Close the outer end of a drone's arm against rain and grass. The end is a 20 mm square aluminium tube with an 18 mm bore.

- It must go in by hand and stay in while a motor nearby runs at up to 6,200 rpm.
- Motor screw heads, 7 mm in diameter, may sit in the tube's upper corners. Their centres are 8.4 mm in from the end face and 10.6 mm either side of the middle.
- A disc lies on the tube's top face and overhangs the end by 3 mm, so nothing may rise above that face.
- It lives outdoors and gets knocked.
- 3,000 a year are needed, at pennies each.

Something soft that is squeezed into the bore needs no screw or glue. At 3,000 a year a small mould pays, and TPE gives the grip.

The shank starts 18.6 mm square for an 18 mm bore, so it is pressed 0.3 mm on each side. It tapers by 1°, which releases it from the mould and helps it start; a 0.6 mm chamfer does the rest. It is hollow, with walls of about 1.8 mm, so that a thumb can squeeze it in.

The shank is only 5 mm long. Level with the bore's wall, the motor screw heads come to about 5.3 mm from the end face, and a longer shank would strike them. The head is 20 mm square and 1.5 mm thick. It covers the tube's walls and stays flush under the overhanging disc.

The part in CadQuery (millimetres):

```python
"""Arm plug. A head on z = 0 and a hollow, tapered shank that is squeezed into the tube."""

import cadquery as cq

DRAFT = 1
TUBE = 20
TUBE_WALL = 1
PLUG_HEAD_T = 1.5
PLUG_SHANK_L = 5  # short, to clear the motor's screws
PLUG_GRIP = 0.6
PLUG_WALL = 1.5
PLUG_CORNER_R = 1
PLUG_LEAD = 0.6
TUBE_BORE = TUBE - 2 * TUBE_WALL


def rounded_square(size, radius):
    return cq.Sketch().rect(size, size).vertices().fillet(radius)


# "YX" faces down, so the head and the hollow narrow towards -z
head = (
    cq.Workplane("YX")
    .placeSketch(rounded_square(TUBE, PLUG_CORNER_R / 2))
    .extrude(PLUG_HEAD_T, taper=DRAFT)
)
shank = (
    cq.Workplane("XY")
    .placeSketch(rounded_square(TUBE_BORE + PLUG_GRIP, PLUG_CORNER_R))
    .extrude(PLUG_SHANK_L, taper=DRAFT)
    .faces(">Z")
    .edges()
    .chamfer(PLUG_LEAD)
)
hollow = (
    cq.Workplane("YX", origin=(0, 0, PLUG_SHANK_L))
    .placeSketch(rounded_square(TUBE_BORE - 2 * PLUG_WALL, PLUG_CORNER_R))
    .extrude(PLUG_SHANK_L, taper=DRAFT)
)

result = head.union(shank).cut(hollow)
```
